- Lifting point on top of an alternator, used in assembly and when the power unit is changed. The engine has its own eyes.
- Stands on a steel barrel 440 across, on its top line, and is welded there.
- Datum: the barrel's end at the engine, measured along its axis. The lug's middle is at 130; a terminal box begins at 200.
- Takes a sling hook whose tip needs a 30 mm hole. The hook must not scrape the barrel.
- Worst pull: the whole power unit, 705 kg, if the engine's sling goes slack.
- Oily, warm, used a few times in its life. One for each set.

A plate on edge along the barrel's top line has a straight foot, so it needs no shaping to the curve: across 12 mm a 440 barrel falls away by less than 0.1. I cut it from 12 mm S235, which welds to the barrel without special care.

The hole is 32, just over what the hook needs. Its centre stands 35 above the barrel, so 19 mm of metal lie under the hole and keep the hook's tip off the surface. Round the hole the outline has a radius of 32. That leaves 16 each side: 6,900 N / (32 × 12) = 18 MPa.

From there the sides run out to a foot 90 long. It gives the welds length and ends 25 short of the terminal box. Laser cutting makes outline and hole together.

CAD program (build123d, mm):

```python
"""Alternator lug. Origin in the middle of its foot, on the barrel's top line and 130 from the barrel's end; x runs along the barrel, y up."""

import math
from build123d import *

LUG_W = 90
LUG_T = 12
LUG_RISE = 35
LUG_R = 32
LUG_HOLE = 32
CUT = Mode.SUBTRACT
width = LUG_W
rise = LUG_RISE
r = LUG_R
hole = LUG_HOLE
t = LUG_T

reach = math.hypot(width / 2, rise)
angle = math.acos(r / reach) - math.atan2(rise, width / 2)
x, y = r * math.cos(angle), rise + r * math.sin(angle)
with BuildPart() as eye:
    with BuildSketch():
        with BuildLine():
            Polyline((-x, y), (-width / 2, 0), (width / 2, 0), (x, y))
            ThreePointArc((x, y), (0, rise + r), (-x, y))
        make_face()
        with Locations((0, rise)):
            Circle(hole / 2, mode=CUT)
    extrude(amount=t / 2, both=True)

result = eye.part
```
